A pneumatic slide needs its end position trimmed by a screw that carries a urethane pad. The pad is a tube, 8 mm outside, 2.5 mm bore and 11 mm long, and must stay on the screw when the screw is backed out.

Measure from the inner face of the aluminium end plate, which is 15.9 mm thick. A 3/8-24 thread runs from 7.8 mm to the outer face; before it lies a 9.7 mm well. At rest the pad stands 1.8 mm out of the inner face, and nothing may stand out of the outer one. From there the screw must turn in by 3.7 mm and still hold. A 3.2 mm brass tip clamps its thread at 10.5 mm.

The blow through the pad is 900 N. Fitters adjust it from outside with a hand tool. Yearly need: 1000.

At rest the pad's back lies 11 − 1.8 = 9.2 mm inside the plate, which leaves 6.7 mm to the outer face. The screw body is therefore 6.5 mm long. Turned in by 3.7 mm it still has about 3.6 mm of full thread in the plate, and the brass tip still reaches it.

It is turned from 303 stainless, which cuts freely and doesn't rust where fitters turn it. The 0.6 mm chamfer leaves a flat face of 8.3 mm, so the whole 8 mm pad is backed and the 900 N goes straight into the thread.

The pad is held by a barb: a 2.6 mm stem, 2 mm long, then a 3.2 mm head that tapers to enter the 2.5 mm bore. It needs no glue, so a worn pad pulls off.

A broached socket for a 5/32 in key, 2.8 mm deep, takes the adjustment from outside and leaves solid metal behind the pad.

CAD program (CadQuery, mm):

```python
"""Stop screw. Origin in the face that bears on the pad; the barb keeps the pad on."""

import math
import cadquery as cq

INCH = 25.4
EDGE = 0.3  # edge break and lead-in
UNF_38_D = 3 / 8 * INCH  # 3/8-24 UNF
POINT = 140  # point angle of the drills
KEY, KEY_DEPTH, KEY_DRILL, KEY_DRILLED = 4, 2.8, 4.1, 3.5
PAD_BORE = 2.5
STOP_L, STOP_LEAD = 6.5, 0.6
STEM_D, STEM_L, BARB_D, BARB_L = 2.6, 2, 3.2, 2


def point_length(d):
    return d / 2 / math.tan(math.radians(POINT / 2))


def section(points):
    """Half a section for a revolve about z, from (diameter, z) corners."""
    return cq.Workplane("XZ").polyline([(d / 2, z) for d, z in points]).close()


def drilled_hole(d, depth, lead=EDGE):
    """A plain hole, down from z = 0, that ends in the drill's point."""
    return section(
        [(0, 0), (d + 2 * lead, 0), (d, -lead), (d, -depth), (0, -depth - point_length(d))]
    ).revolve(360, (0, 0, 0), (0, 1, 0))


def key_socket(top):
    pilot = drilled_hole(KEY_DRILL, KEY_DRILLED).translate((0, 0, top))
    hexagon = (
        cq.Workplane("XY", origin=(0, 0, top))
        .polygon(6, KEY / math.cos(math.radians(30)))
        .extrude(-KEY_DEPTH)
    )
    return pilot.union(hexagon)


socket = key_socket(STOP_L)
tip = -STEM_L - BARB_L
stem = section(
    [
        (0, 0),
        (STEM_D, 0),
        (STEM_D, -STEM_L),
        (BARB_D, -STEM_L),
        (BARB_D, -STEM_L - EDGE),
        (PAD_BORE - EDGE, tip),
        (0, tip),
    ]
).revolve(360, (0, 0, 0), (0, 1, 0))

screw = (
    cq.Workplane("XY")
    .circle(UNF_38_D / 2)
    .extrude(STOP_L)
    .edges("%CIRCLE")
    .chamfer(STOP_LEAD)
    .union(stem)
    .cut(socket)
)

result = screw
```
